At floor level beside a bus door, an actuator draws the foot of the door leaf inward on to its seal, and pushes it outward to open, through a small roller. This part joins actuator, roller and the bar that they hang from.

Datum: the hanging bar's axis. x points away from the doorway's middle, y outward.
- The bar ends in a flat plate with two 9 mm holes at x = −32 and −58, y = 0. Its underside is 446 mm above the road.
- The actuator pulls inward and pushes outward with 500 N at x = 0, on a lug 15 mm thick attached at y = −20, 441 mm high.
- The roller has an M6 stud and stands at x = −100, y = 113. It runs 18 mm above the 446 level.
- Floor at 402 mm.
- The other side of the doorway is a mirror image.
- 200 a year. Dirt and water from shoes.

Bar plate and roller share one level, so a flat L, laser-cut from 8 mm 6061 plate, joins them. It lies 438 to 446 mm high, so the actuator's line runs through its thickness and does not tilt it.

The long limb is 40 mm wide and takes the 100 mm offset between push and roller: 500 × 100 = 50 N m, or 23 MPa. The short limb reaches outward, tapering to 24 mm at the roller, and is pulled and pushed end-on. The roller's height adds 500 × 22 = 11 N m of bending, about 64 MPa across the stud's hole.

That hole is M8, as the roller's M6 stud is too weak. At the plate's face the stud takes 500 × 18 = 9 N m, which is about 700 MPa in an M6 thread once its seat works loose, and class 8.8 steel yields at 640. In an M8 thread it is about 290 MPa. The roller's designer is therefore asked for an M8 stud, on a roller that is still 16 mm across, as its track is 17 mm wide inside.

The holes are tapped right through, all three M8, so screws go in from above without nuts. As the plate is flat and threaded throughout, the same part turned over serves the other side. The corners are rounded by 6 mm.

The model, in FreeCAD:

```python
"""Roller arm."""

import math
import FreeCAD as App
import Part
from FreeCAD import Vector

CABIN_Y = 1002
WAIST_Z = 1000
LENGTHWAYS = Vector(1, 0, 0)
ACROSS = Vector(0, 1, 0)
LEAF_R = 6650
LEAF_SKIN = 2
STILE = (30, 30, 3)
STILE_ZS = (480, 2195)
STILE_R = LEAF_R - LEAF_SKIN - 0.1 - STILE[0] / 2
DROP_X = 675
DROP_Y = 850
ROLLER_X = 575
FOOT_SCREWS = [(-32, 0), (-58, 0)]
THICKNESS = 8


def holes(solid, d, places):
    return solid.cut([Part.makeCylinder(d / 2, THICKNESS + 2, Vector(u, v, -1)) for u, v in places])


def shape(*points):
    corners = [Vector(u, v, 0) for u, v in points]
    return Part.Face(Part.makePolygon(corners + corners[:1]))


def leaf_angle(z):
    return math.degrees(math.asin((z - WAIST_Z) / LEAF_R))


def leaf_place(z, radius):
    """A place on a door leaf: x outward, y up the leaf."""
    centre = App.Placement(Vector(0, CABIN_Y - LEAF_R, WAIST_Z), App.Rotation(LENGTHWAYS, leaf_angle(z)))
    return centre * App.Placement(Vector(0, radius, 0), App.Rotation(ACROSS, Vector(0, 0, 1), LENGTHWAYS, "ZXY"))


def roller_y():
    return leaf_place(STILE_ZS[0], STILE_R).multVec(Vector(0, -16, 0)).y


x, y = ROLLER_X - DROP_X, roller_y() - DROP_Y
profile = shape((18, -20), (18, 20), (x + 16, 20), (x + 12, y + 7), (x - 12, y + 7), (x - 20, -20))
part = profile.extrude(Vector(0, 0, THICKNESS))
# the upright edges are the only ones centred at half the thickness
part = part.makeFillet(6, [e for e in part.Edges if abs(e.CenterOfMass.z - THICKNESS / 2) < 0.01])
part = holes(part, 8, [(x, y), *FOOT_SCREWS])

result = part
Part.show(result)
```
